- Closes the top of a quadcopter's body over a satellite receiver and a flight controller. It must let radio waves through and come off for service.
- Datum: aircraft centreline, y aft from the rotors' middle, z up from the body's rim.
- The rim's outside is 142 mm wide, with a half-round nose centred at y -134. The tail ends at y 172 and leans forward 18 degrees. A foam seal needs a 1 mm gap.
- M3 posts end at z 53 at (±7, -84), and at z 21.5 at (±24, 134).
- The receiver, 50 mm across, is centred at y -113 and reaches z 25. The controller, 50 x 40 mm, is centred at y -46 and reaches z 24.
- A stub aerial with an M6 stud stands at (0, 154).
- Outdoors, light rain, up to 45 °C. 200 a year.

The cover has to pass radio signals, which rules out metal. I form it from PC-ABS sheet with a 1.2 mm wall: a large, thin shell at 200 a year suits vacuum forming over a single raised tool.

A flat lid at the height of the rear posts would hit the receiver and the controller. So the nose rises into a round dome over the front posts, 55 mm above the rim, and fades into a lid 23 mm high. The sides lean in by about 3 degrees so that the part leaves the tool upward.

The lower edge is trimmed 1 mm above the body's rim for the seal. Four 3.4 mm holes take the M3 screws and one of 6.5 mm takes the aerial's stud. All five are drilled from above in one jig. A channel 1.8 mm deep runs round the aerial.

The model, in CadQuery:

```python
"""Top cover. x and y are the brief's; z counts from the floor under the aircraft, so the body's rim lies at z = 353.5."""

import math
import cadquery as cq

HALF_W = 71
NOSE_Y = -134
EDGE_R = 8
SEAM_Z = 354
SEAM_GAP = 1
COVER_SKIN = 1.2
TAIL_CREST = (191, 297)
TAIL_TOP_Y = 172
DOME_Y, DOME_H, DOME_FADE, LID_H = -95, 54.5, 230, 22.3
CHANNEL, CHANNEL_HALF, CHANNEL_Y = 1.8, (5, 22), (100, 139)  # a shallow channel round the stub aerial: depth; floor and rim; where it fades in
COVER_POSTS = [(7, -84), (-7, -84), (24, 134), (-24, 134)]
STUB_Y = 154
TAIL_LEAN = (TAIL_CREST[0] - TAIL_TOP_Y) / (SEAM_Z - TAIL_CREST[1])


def fade(v, start, end):
    """Runs smoothly from 0 at start to 1 at end."""
    return (1 - math.cos(math.pi * min(max((v - start) / (end - start), 0), 1))) / 2


def arch(y, half, low, high, n):
    """A section of the cover: a superellipse of fullness n that leans in by 3 degrees for draft."""
    lean = min(0.05 * (high - low), 0.5 * half)
    turns = [k * math.pi / 400 for k in range(401)]
    rise = [abs(math.sin(t)) ** (2 / n) if 0 < k < 400 else 0 for k, t in enumerate(turns)]
    fine = [cq.Vector((half - lean * r) * math.copysign(abs(math.cos(t)) ** (2 / n), math.cos(t)), y, low + (high - low) * r) for t, r in zip(turns, rise)]
    run = [0]
    for a, b in zip(fine, fine[1:]):
        run.append(run[-1] + (b - a).Length)
    points = [fine[0]]
    for k in range(1, 20):
        s = run[-1] * k / 20
        i = sum(d <= s for d in run) - 1
        points.append(fine[i] + (fine[i + 1] - fine[i]) * ((s - run[i]) / (run[i + 1] - run[i])))
    points.append(fine[-1])
    points = [p - cq.Vector(0, 0, CHANNEL * fade(y, *CHANNEL_Y) * (1 - fade(abs(p.x), *CHANNEL_HALF))) for p in points]
    ways = [cq.Vector(-lean, 0, way * (high - low)).normalized() * (run[-1] / 20) for way in (1, -1)]
    crown = cq.Edge.makeSpline(points, tangents=ways, parameters=list(range(21)), scale=False)
    return cq.Wire.assembleEdges([crown, cq.Edge.makeLine(fine[-1], fine[0])])


def dome(inset=0.0):
    """The cover as a solid, inset from its outside: a round dome over the nose that fades into a flat lid."""
    r, sections = HALF_W - inset, []
    nose = [(NOSE_Y - r * math.cos(a), r * math.sin(a)) for a in (math.radians(6 + 10.5 * k) for k in range(8))]
    for y, half in nose + [(NOSE_Y + 13 * k, r) for k in range(26)]:
        if y < DOME_Y:
            share, high = 1, (DOME_H - inset) * (1 - ((DOME_Y - y) / (DOME_Y - NOSE_Y + r)) ** 2) ** 0.6
        else:
            share = 1 - fade(y, DOME_Y, DOME_Y + DOME_FADE)
            high = LID_H + (DOME_H - LID_H) * share - inset
        sections.append(arch(y, half, SEAM_Z - 0.2 * bool(inset), SEAM_Z + high, 2 + 2.5 * (1 - share) ** 2))
    back = cq.Plane(origin=(0, TAIL_TOP_Y, SEAM_Z), xDir=(1, 0, 0), normal=(0, 1, TAIL_LEAN))
    behind = cq.Workplane(back).workplane(offset=-inset).rect(400, 400).extrude(100)
    return (
        cq.Workplane(obj=cq.Solid.makeLoft(sections))
        .cut(behind)
        .faces(">Y")
        .edges()
        .filter(lambda e: e.Center().z > SEAM_Z + 1)
        .fillet(EDGE_R - inset)
    )


below_rim = cq.Workplane("XY", origin=(0, 0, SEAM_Z + SEAM_GAP / 2)).rect(600, 600).extrude(-20)
holes = (
    cq.Workplane("XY", origin=(0, 0, SEAM_Z))
    .pushPoints(COVER_POSTS)
    .circle(3.4 / 2)
    .extrude(DOME_H + 10)
    .pushPoints([(0, STUB_Y)])
    .circle(6.5 / 2)
    .extrude(DOME_H + 10)
)

result = dome().cut(dome(COVER_SKIN)).cut(below_rim).cut(holes)
```
